A hollow shaft joins motor, brake and gear input in a small robot joint. Positions run from its gear end.

1. Gear input: H7 bore of Ø12, from 0 to 9.7 mm, held by two M3 set screws at 2.5, 90° apart. It must run true.
2. Ball bearings 15 × 21 × 4 at 11.8 and 32.5. The front one is pressed on; the rear one slides on and is clamped by an encoder disc with an M15 × 0.5 thread.
3. Motor rotor: Ø17 bore, bonded, from 16.2 to 22.2.
4. Brake disc: a 17 mm square hole in a disc from 24.9 to 27.1, free to slide. Behind it the brake's fixed magnet, bored Ø17.2, reaches from 28.2 to 32.2.
5. A Ø7 wire tube runs through the middle at another speed. It thickens to Ø8 at the rear, and the shaft is slid on over that end. Its Ø12 × 3.5 bearing sits inside the rear end, from 36.1 to 39.6.
6. 0.12 N m at most, 5,400 rpm.
7. 800 a year.

Torque hardly matters here: 0.12 N m gives under 1 MPa in the thinnest round section. Bores, bearings and true running set every size. I turn the shaft from quenched and tempered 42CrMo4, mill the flats and grind the journals.

The diameters climb from the gear end, 12, 15, 17, then a 19 mm collar, so gear input, bearing and rotor all go on from that side. The rotor stops against the collar. The Ø12 seat is ground h6 together with the front journal, because set screws push the gear input aside by whatever play there is. Two flats, 0.5 mm deep, take the screws and keep their marks off the ground seat.

Four flats on the collar, 17 mm across, drive the brake disc and let it slide. At the rear a Ø16.4 neck clears the brake's magnet by 0.4 mm and gives the bearing its shoulder, and the journal is Ø14.99 with the encoder's thread at its end.

The Ø8.6 bore passes over the wire tube's Ø8 end with 0.3 mm all round, leaves 0.8 mm round its Ø7 length and opens at the rear for its bearing.

The model, in CadQuery:

```python
"""Small motor shaft. Its axis is z, and its gear end, from which the brief measures, lies at z = -27."""

import cadquery as cq

WRIST_STEP = 77.2
EDGE = 0.3  # lead-in and edge break
SLIP = 0.02  # play of a located fit, off the shaft
BOND = 0.04  # play of a bonded seat
RING_PRESS = 0.01
ROLLER_W = 8
HUB_NUT_T = 2
CAM_HUB_L = 5
CAM_FLAT = 5.5
SET_SCREW_ANGLES = (0, 90)
CARRIER_T = 3.2
CARRIER_FLOOR = 1.8
END_WINDING = 2.2
JOURNAL = 15
BEARING_W = 4
REAR_JOURNAL = JOURNAL - SLIP / 2  # slides into its bearing, which the motor's code disc then clamps
PILOT_OD = 12
PILOT_W = 3.5
CAM_SEAT, ROTOR_SEAT, COLLAR, NECK, SHAFT_BORE = 12, 17, 19, 16.4, 8.6
SQUARE, COLLAR_BEVEL = 17, 0.5  # across the collar's four flats, which drive the brake disc, and their lead-in
BRAKE_PLATE = 1
BRAKE_DISC = 1.2
AIR_GAP = 0.1


class Size:
    """One size of joint. Its z runs along the axis toward the shaft's rear end."""

    def __init__(self, stub, step, cup_depth, spline_w, stack, brake_l):
        self.seam = stub - step
        self.roller_z = self.seam + 2
        self.clamp_z = self.roller_z + ROLLER_W
        self.cup_z = self.clamp_z + HUB_NUT_T
        self.spline_z = self.cup_z + cup_depth
        self.carrier_z = self.spline_z + spline_w
        self.front_bearing = self.carrier_z + CARRIER_FLOOR
        self.stack_z = self.carrier_z + CARRIER_T + 3
        self.stack_end = self.stack_z + stack
        self.shaft_tip = self.spline_z - CAM_HUB_L
        self.brake_z = self.stack_end + END_WINDING + 0.5
        self.armature_z = self.brake_z + BRAKE_PLATE + BRAKE_DISC + AIR_GAP
        self.flats_z, self.collar_end = self.brake_z - 0.4, self.armature_z + 0.5
        self.bulkhead = self.brake_z + brake_l
        self.rear_bearing = self.bulkhead + 0.3
        self.deck = self.rear_bearing + 5.5
        self.shaft_end = self.deck + 1.6


SMALL = Size(stub=31.2, step=WRIST_STEP, cup_depth=12, spline_w=5, stack=6, brake_l=7.3)


def half_section(*corners):
    """The outline that a round piece is revolved from. A corner is (r, z) or (r, z, chamfer)."""
    points = []
    for before, corner, after in zip((corners[-1], *corners), corners, (*corners[1:], corners[0])):
        if len(corner) == 2:
            points.append(corner)
        else:
            at = cq.Vector(*corner[:2])
            for other in (before, after):
                point = at + (cq.Vector(*other[:2]) - at).normalized() * corner[2]
                points.append((point.x, point.y))
    return cq.Workplane("XZ").polyline(points).close()


def motor_shaft_section(j):
    """The set screws push the rigid wave generator aside by its play, so its seat is ground with the journals: h6 in the gear set's H7 bore."""
    tip, cam, rotor, seat = j.shaft_tip, j.carrier_z - 0.3, j.front_bearing + BEARING_W, (PILOT_OD - RING_PRESS) / 2
    cam_r, front, rotor_r, rear = CAM_SEAT / 2, (JOURNAL + RING_PRESS) / 2, (ROTOR_SEAT - BOND) / 2, REAR_JOURNAL / 2
    return half_section((SHAFT_BORE / 2, tip), (cam_r, tip, EDGE), (cam_r, cam), (front, cam, EDGE), (front, rotor), (rotor_r, rotor, 0.2), (rotor_r, j.stack_end),
                        (COLLAR / 2, j.stack_end), (COLLAR / 2, j.collar_end, COLLAR_BEVEL), (NECK / 2, j.collar_end), (NECK / 2, j.rear_bearing), (rear, j.rear_bearing),
                        (rear, j.shaft_end, EDGE), (seat, j.shaft_end, EDGE), (seat, j.shaft_end - PILOT_W), (PILOT_OD / 2 - 0.6, j.shaft_end - PILOT_W),
                        (SHAFT_BORE / 2, j.shaft_end - PILOT_W - 0.9))


j = SMALL

shaft = motor_shaft_section(j).revolve(360, (0, 0, 0), (0, 1, 0))

cam_flat = (
    cq.Workplane("XY")
    .box(2, CAM_SEAT, CAM_HUB_L, centered=(False, True, False))
    .translate((CAM_FLAT, 0, j.shaft_tip))
)
for angle in SET_SCREW_ANGLES:
    shaft = shaft.cut(cam_flat.rotate((0, 0, 0), (0, 0, 1), angle))

collar_flats = (
    cq.Workplane("XY", origin=(0, 0, j.flats_z))
    .rect(2 * COLLAR, 2 * COLLAR)
    .rect(SQUARE, SQUARE)
    .extrude(j.collar_end - j.flats_z)
)
shaft = shaft.cut(collar_flats)

result = shaft
```
